- The vertical pivot on which a floor scrubber's trailing squeegee swings, 12° each way.
- It hangs under a 10 mm steel base plate, whose underside is 228 mm above the floor. The plate has an 11 mm hole on the pivot axis.
- The squeegee's yoke runs on it with two plain polymer bushes, 25.04 mm bore as sold and about 24.96 mm once pressed into its sleeve. Over their flanges they measure 97.2 mm.
- A 35 mm washer under the lower bush keeps the yoke from dropping.
- Worst load: the squeegee snags on a fixed post while both wheels push at their peak, 560 N at floor level.
- Dirty water and detergent reach it. Nobody greases it.
- 2,000 a year.

A snagged squeegee bends the post hardest where it meets the plate: 560 N x 228 mm = 128 N m. A diameter of 24.85 mm, less the threaded hole, brings that to 87 MPa, well within stainless 304. The steel also suits ungreased polymer bushes in dirty water.

The shape is a plain cylinder, turned from bar and passivated. The diameter leaves about 0.11 mm of play in the pressed-in bushes. The length is 97.5 mm, 0.3 mm more than the bushes' stack, so the washer can be tightened hard against the post's end while the yoke still turns.

Both ends are tapped. The top takes an M10 screw through the base plate, with 24 mm of full thread. The bottom takes an M8 screw for the washer, 16 mm deep. The flat top seats on the plate. To keep the post from tipping there, the upper screw must hold 128 N m / 11.9 mm = 10.8 kN, with the lever taken to the inner edge of the 0.5 mm chamfer, which a well-tightened M10 does.

CAD program (build123d, mm):

```python
"""Swing post."""

import math
from build123d import *

HIGH = (Align.CENTER, Align.CENTER, Align.MAX)
CUT = Mode.SUBTRACT
PITCH = {3: 0.5, 4: 0.7, 5: 0.8, 6: 1, 8: 1.25, 10: 1.5}


def top(z):
    return Plane.XY.offset(z)


BASE_Z = 228
YOKE_Z = 132
POST_THREADS = [(8, 16), (10, 24)]
POST = (YOKE_Z - 1.5, [(24.85, BASE_Z)], [])


def ring(points, place):
    """A closed wire with round corners; place(u, v) says where a point of the outline lies."""
    corners, turns, edges = [Vector(u, v) for u, v, _ in points], [], []
    for k, (here, (_, _, r)) in enumerate(zip(corners, points)):
        a, b = (corners[k - 1] - here).normalized(), (corners[(k + 1) % len(corners)] - here).normalized()
        half = math.radians(a.get_angle(b)) / 2
        turns.append([here + a * (r / math.tan(half)), here + (a + b).normalized() * (r / math.sin(half) - r), here + b * (r / math.tan(half))] if r else [here])
    for turn, following in zip(turns, turns[1:] + turns[:1]):
        if len(turn) > 1:
            edges.append(Edge.make_three_point_arc(*(place(p.X, p.Y) for p in turn)))
        run = [Vector(place(p.X, p.Y)) for p in (turn[-1] + (following[0] - turn[-1]) * (k / 8) for k in range(9))]
        if (run[8] - run[0]).length > 1e-4:
            straight = (run[4] - (run[0] + run[8]) / 2).length < 0.01
            edges.append(Edge.make_line(run[0], run[8]) if straight else Edge.make_spline(run, parameters=list(range(9))))
    return Wire(edges)


def on(plane, height=0):
    return lambda u, v: plane.from_local_coords((u, v, height))


def sketch(points, plane=Plane.XY, height=0):
    """An outline as a face that looks along the plane's normal."""
    face = Face(ring(points, on(plane, height)))
    return face if face.normal_at().dot(plane.z_dir) > 0 else -face


def bore(planes, points, d, depth=None, above=0):
    """Holes into one plane or several: to a depth, or through a wall that lies there."""
    depth, above = (depth, above) if depth else (11, 7)
    with Locations([plane.location * Pos(u, v, above) for plane in (planes if isinstance(planes, list) else [planes]) for u, v in points]):
        Cylinder(d / 2, depth + above, align=HIGH, mode=CUT)


def spin(points, arc=360, mode=Mode.ADD):
    """Revolves (radius, z) or (radius, z, corner radius) about z, evenly to each side of +x."""
    revolve(sketch([(*p, 0)[:3] for p in points], Plane.XZ).rotate(Axis.Z, -arc / 2 * (arc < 360)), Axis.Z, arc, mode=mode)


def contour(start, steps, inside=False, c=0.5):
    """The (radius, z) line of a stepped shaft or bore, with a chamfer on each edge that stands out."""
    out, line = -1 if inside else 1, []
    for k, (d, end) in enumerate(steps):
        r, lips = d / 2, [not 0 <= j < len(steps) or out * (d - steps[j][0]) > 2 * c for j in (k - 1, k + 1)]
        line += [(r - out * c, start), (r, start + c)] if lips[0] else [(r, start)]
        line += [(r, end - c), (r - out * c, end)] if lips[1] else [(r, end)]
        start = end
    return line


def turned(start, outside, inside):
    spin(contour(start, outside) + (contour(start, inside, True)[::-1] if inside else [(0, outside[-1][1]), (0, start)]))


def tapped(plane, points, d, depth):
    """Blind tapped holes; the tap drill goes three pitches deeper."""
    bore(plane, points, d, depth)
    bore(plane, points, d - PITCH[d], depth + 3 * PITCH[d])


with BuildPart() as post:
    turned(*POST)
    tapped(top(BASE_Z), [(0, 0)], *POST_THREADS[1])
    tapped(top(POST[0]).reverse(), [(0, 0)], *POST_THREADS[0])

result = post.part
```
